Filament in a 3D printer must stay solid until just above the nozzle. This tube joins the heated block to the cooled sink and lets as little heat across as possible. Heights are from the nozzle's upper end.

- Nozzle: seals against this piece at 0; bore 2.
- Heater block: M6 thread, top face at 4.5, up to 300 °C.
- Heat sink, aluminium: underside at 6.6. M7 x 1 thread, 13 deep from there; a 6 mm bore goes on to a flat floor at 14.8 deep, then a 4.2 bore.
- The sink's floor must set the nozzle's height.
- A PTFE tube, 4 outside, comes down through the sink. It must end in the cold zone, in line with the bore.
- Filament 1.75, pushed with 94 N at most.
- The heater gives 40 W.
- Yearly need: 60,000.

Heat crosses only in the 2.1 mm between block and sink, so the wall there is thin: 3 mm outside, 2 mm inside. In stainless 303, with 250 K across it, this neck passes 0.016 × 3.9 × 250 / 2.1 = 7.4 W. Aluminium would pass about ten times that, more than the heater gives. The full feed push puts 94 / 3.9 = 24 MPa on the neck, which the steel bears easily.

Above the neck, 12 mm of M7 thread leaves 1 mm of the sink's thread to spare. A plain 5.7 spigot goes on to the sink's floor. The end of the spigot stops the piece, not the end of the thread, and this fixes the nozzle's height.

The PTFE tube sits in a 4.2 counterbore, 4 deep from the upper end, and so ends 10.8 mm inside the sink.

The piece is turned from bar. Both threads are cut while the neck is still thick, and the neck is finished last.

CAD program (CadQuery, mm):

```python
"""Heat break."""

import cadquery as cq

MELT_D = 2
M6 = 6
M7 = 7
BREAK_LOW, BREAK_NECK, BREAK_NECK_D, BREAK_HIGH, LINER_SEAT = 4.5, 2.1, 3, 14.8, 4
BREAK_THREAD = 12
SPIGOT_D = 5.7
SINK_BORE = 4.2


def make_heat_break():
    neck, top = BREAK_LOW + BREAK_NECK, BREAK_LOW + BREAK_NECK + BREAK_HIGH
    profile = [
        (0, 0),
        (M6 / 2 - 0.6, 0),
        (M6 / 2, 0.6),
        (M6 / 2, BREAK_LOW),
        (BREAK_NECK_D / 2, BREAK_LOW),
        (BREAK_NECK_D / 2, neck),
        (M7 / 2, neck),
        (M7 / 2, neck + BREAK_THREAD - (M7 - SPIGOT_D) / 2),
        (SPIGOT_D / 2, neck + BREAK_THREAD),
        (SPIGOT_D / 2, top),
        (0, top),
    ]
    body = cq.Workplane("XZ").polyline(profile).close().revolve(360, (0, 0), (0, 1))
    return body.faces(">Z").workplane(origin=(0, 0, top)).cboreHole(MELT_D, SINK_BORE, LINER_SEAT)


result = make_heat_break()
```
